- The key of a panel door's lock turns this piece to stop the door pull from tipping.
- Datum: the key plug's axis, at the shoulder on the plug's rear end. Sizes in mm.
- Behind the shoulder the plug has a 4.5 square, 1.8 long, with an M3 thread in it. The screw's head is 5.6 across.
- Unlocked, the piece points down. The key turns it 90°, to the user's right.
- Locked, it must lie behind the rear edge of a housing wall that spans 10.8 to 12.8 from the axis. That edge is 0.2 in front of the shoulder. If someone pushes the pull, the piece is driven forward against it.
- A stop face on the housing lies 3 above the axis.
- The housing's floor is 5.3 behind the shoulder.
- Dry indoor use; 3,000 a year.

This is a flat lever on a square, so it is laser cut from 2 mm steel with no bends; 3,000 a year do not call for a die. It is tumbled and zinc plated.

The thickness follows from the plug. Its square is 1.8 mm long, so a 2 mm plate stands 0.2 mm proud and the screw clamps the plate instead of bottoming on the square. The hole is 4.6 mm square, which gives 0.1 mm of play.

The arm reaches 13 mm from the axis and so covers the full thickness of the housing wall, which ends at 12.8 mm. It is 6 mm wide: its edge lies 3 mm from the axis and meets the stop face just as the arm reaches 90°.

The 11 mm hub leaves (11 − 6.5)/2 = 2.2 mm of steel outside the square's corners. Fillets of 2 mm join arm and hub, where a forced pull bends the piece.

CAD program (CadQuery, mm):

```python
"""Lock cam."""

import cadquery as cq

FIT = 0.1
CAM_W, CAM_T, CAM_REACH = 6, 2, 10
CAM_HUB_D = 11
CAM_SQUARE = 4.5

hub = cq.Workplane("XY").circle(CAM_HUB_D / 2).extrude(-CAM_T)
arm = (
    cq.Workplane("XY")
    .center(0, -CAM_REACH / 2)
    .slot2D(CAM_REACH + CAM_W, CAM_W, 90)
    .extrude(-CAM_T)
)
square = cq.Workplane("XY").rect(CAM_SQUARE + FIT, CAM_SQUARE + FIT).extrude(-CAM_T)

# The inside corners where the arm leaves the hub
corner_y = -((CAM_HUB_D / 2) ** 2 - (CAM_W / 2) ** 2) ** 0.5

cam = (
    hub.union(arm)
    .edges("|Z")
    .edges(
        cq.selectors.BoxSelector(
            (-CAM_W, corner_y - 0.1, -CAM_T), (CAM_W, corner_y + 0.1, 0)
        )
    )
    .fillet(CAM_T)
    .cut(square)
)

result = cam
```
